Four of these hold the motors of a racing quadcopter, clamped between an upper and a lower plate. They break in crashes. Distances run from the craft's centre along the arm.

- Motor axis at 104 mm. Motors have four M3 screws on a circle of 16 to 19 mm, at 45° to the arm.
- Parts under the motor, up to 8.4 mm across, must come out downward through the arm.
- The motor's turning bell is 27.2 mm across and should not hit the ground first.
- M3 bolts cross the plates at 36.6 and 21.6 mm. The inner one also holds the electronics and must stay in when an arm is changed.
- Neighbours lie at 90° on both sides, so the root must stay between the 45° lines.
- Thrust is 13 N upward, and the air stream should be little blocked.
- It should not shadow antennas, and a spare should sell for 5 euros.
- 1,200 a year, plus spares.

Price and antennas point to phenolic laminate, routed flat in one set-up. It is much softer than carbon laminate, so flight and crash tests must confirm it.

The arm is 5 mm thick with a 10 mm shank. At the outer bolt 7.3 mm of width is left, and the stress is 13 × 67.4 / (7.3 × 5² / 6) = 29 MPa, against about 100 MPa.

The inner bolt sits in a 3.2 mm slot open to the root, so the arm draws outward once the outer bolt is out and the inner one is loosened. The slot's mouth flares to 5.6 mm to find the bolt again. The root is mitred, 0.1 mm inside each 45° line.

Four short slots take motor circles of 16 to 19 mm round a 9 mm hole, which lets the 8.4 mm parts through. Two prongs end 23.5 mm from the motor axis, 9.9 mm beyond the bell, and meet the ground before it in an edge-on crash. The blades of a 5-inch propeller reach 63.5 mm and still strike first.

The model, in FreeCAD:

```python
"""Arm."""

import math
import FreeCAD as App
import Part
from FreeCAD import Vector

MOTOR_REACH = 104  # centre to each rotor axis
STACK = 30.5  # standard flight stack: four M3 on a 30.5 mm square
STACK_REACH = STACK / math.sqrt(2)
BOLT_REACH = 36.6
ARM_T = 5
M3_CLEAR = 3.2
SHANK_W = 10
PRONG_REACH, PRONG_R = 19, 4.5
LOBE_REACH, LOBE_R = 10, 5
CROTCH_REACH, CROTCH_R = 13.1, 4
WAIST_Y, WAIST_R = 13.7, 4
NECK_X, NECK_R = 81.5, 15
SHOULDER_X, SHOULDER_Y, SHOULDER_R = 22.3, 5.7, 1
ROOT_R = 1.5
ROOT_END, ROOT_PLAY = 3.6, 0.15  # the forked roots meet in mitres at the centre, 0.2 apart
FORK_MOUTH, FORK_FLARE_L = 5.6, 2.6  # the fork's lead-in finds the stack bolt between the plates
PAD_HOLE = 9
MOTOR_PCD, WIDE_PCD = 16, 19  # standard motor pad: four M3 on a circle of 16 to 19 mm


def polar(reach, angle, x=0):
    return x + reach * math.cos(math.radians(angle)), reach * math.sin(math.radians(angle))


def mirrored(corners):
    """The other side of an outline that is symmetric about X."""
    return [(x, -y, r) for x, y, r in reversed(corners)]


def outline(corners):
    """A face bounded by arcs (x, y, radius) and their common tangents, anticlockwise. A hollow arc has a negative radius, a sharp corner none."""
    following = corners[1:] + corners[:1]
    sides = []
    for (x0, y0, r0), (x1, y1, r1) in zip(corners, following):
        heading = math.atan2(y1 - y0, x1 - x0) + math.asin((r0 - r1) / math.hypot(x1 - x0, y1 - y0))
        along = Vector(math.cos(heading), math.sin(heading), 0)
        out = Vector(math.sin(heading), -math.cos(heading), 0)
        sides.append((Vector(x0, y0, 0) + out * r0, Vector(x1, y1, 0) + out * r1, along))
    edges = []
    for (start, end, along), (after, _, onward), (x, y, r) in zip(sides, sides[1:] + sides[:1], following):
        edges.append(Part.LineSegment(start, end).toShape())
        if r:
            middle = Vector(x, y, 0) + (along - onward).normalize() * abs(r)
            edges.append(Part.Arc(end, middle, after).toShape())
    return Part.Face(Part.Wire(edges))


edge = SHANK_W / 2
side = [
    (*polar(PRONG_REACH, 45, MOTOR_REACH), PRONG_R),
    (MOTOR_REACH, WAIST_Y, -WAIST_R),
    (*polar(LOBE_REACH, 135, MOTOR_REACH), LOBE_R),
    (NECK_X, edge + NECK_R, -NECK_R),
    (BOLT_REACH + 2 * ROOT_R, edge + NECK_R, -NECK_R),
    (SHOULDER_X, SHOULDER_Y, SHOULDER_R),
    (SHOULDER_X - 2 * ROOT_R, edge + ROOT_R, -ROOT_R),
    (edge + ROOT_PLAY, edge, 0),
    (ROOT_END, ROOT_END - ROOT_PLAY, 0),
    (ROOT_END, FORK_MOUTH / 2, 0),
    (ROOT_END + FORK_FLARE_L, M3_CLEAR / 2, 0),
]
fork = (STACK_REACH, 0, -M3_CLEAR / 2)  # open, so that the arm draws out once its outer bolt is gone
profile = outline([(MOTOR_REACH + CROTCH_REACH, 0, -CROTCH_R), *side, fork, *mirrored(side)])
arm = profile.extrude(Vector(0, 0, ARM_T))

holes = [
    Part.makeCylinder(PAD_HOLE / 2, ARM_T + 2, Vector(MOTOR_REACH, 0, -1)),
    Part.makeCylinder(M3_CLEAR / 2, ARM_T + 2, Vector(BOLT_REACH, 0, -1)),
]
for angle in (45, 135, 225, 315):
    slot = outline([(*polar(pcd / 2, angle, MOTOR_REACH), M3_CLEAR / 2) for pcd in (MOTOR_PCD, WIDE_PCD)])
    holes.append(slot.translated(Vector(0, 0, -1)).extrude(Vector(0, 0, ARM_T + 2)))

result = arm.cut(holes)
Part.show(result)
```
